- Gives a pool robot at least 2 N of lift on each side, from the hollow between its two wheels.
- Datum: midway between the wheel axes, on the chassis rim's outer face; depth runs outward.
- Wheels: 76.5 mm radius, axes 100 mm fore and aft.
- Side panel: its inner face is at depth 34.5 mm. From depth 23 its edge walls follow the wheels at 82 mm radius, and stand 69.8 mm above and below the datum.
- Two posts cross the hollow, 42 mm above and below. They are 9.8 mm thick at the rim, and thinner further out.
- The panel is fitted afterwards and closes the hollow.
- Always wet, down to 2.5 m; it must not soak up water.
- 120,000 a year.

Lift comes from volume, so the block fills the hollow's odd shape. Closed-cell foam keeps water out. Fusing beads in a mould gives this shape directly, where sawing would need several cuts and waste much of the block.

The block is 33.5 mm thick, with 0.5 mm free at each face. It is 139 mm high and 92 mm long, with a hollow of 83 mm radius on each side: 1 mm clear of the panel's curved walls and 6.5 mm clear of the wheels. That leaves about 7,450 mm² of section at mid-depth, or 0.25 litre, which lifts about 2.4 N.

It could reach further into the corners, but at 92 mm its four tips are already down to about 5.9 mm thick at the outer face. Longer ones would fill badly and break off.

Two holes, 9.6 mm at their narrow end, slip over the posts. Posts, rim and panel then hold the block without glue.

The part in CadQuery (millimetres):

```python
"""Side float. It fills the hollow behind a side panel, round the two posts; z runs outward from the robot's centre plane, and the brief's datum lies at z = 139."""

from math import radians, tan
import cadquery as cq

WHEELBASE = 200
AXLE_Z = 86
FRONT, REAR = (-WHEELBASE / 2, AXLE_Z), (WHEELBASE / 2, AXLE_Z)
PANEL_POST_Z = (AXLE_Z - 42, AXLE_Z + 42)
SIDE_FLOAT, SIDE_FLOAT_W, SIDE_FLOAT_R = (92, 139), (139.5, 173), 83
DRAFT = 0.7  # degrees

inner, outer = SIDE_FLOAT_W
height = outer - inner
base = cq.Workplane("XY", origin=(0, 0, inner))

block = base.rect(*SIDE_FLOAT).extrude(height, taper=DRAFT)

# the wheel hollows widen toward the outer face
wheels = (
    base.pushPoints([(x, 0) for x in (FRONT[0], REAR[0])])
    .circle(SIDE_FLOAT_R)
    .extrude(height, taper=-DRAFT)
)

# the post holes are 9.6 across at the outer face and widen toward the inner one
posts = (
    base.pushPoints([(0, z - AXLE_Z) for z in PANEL_POST_Z])
    .circle(9.6 / 2 + height * tan(radians(DRAFT)))
    .extrude(height, taper=DRAFT)
)

result = block.cut(wheels).cut(posts)
```
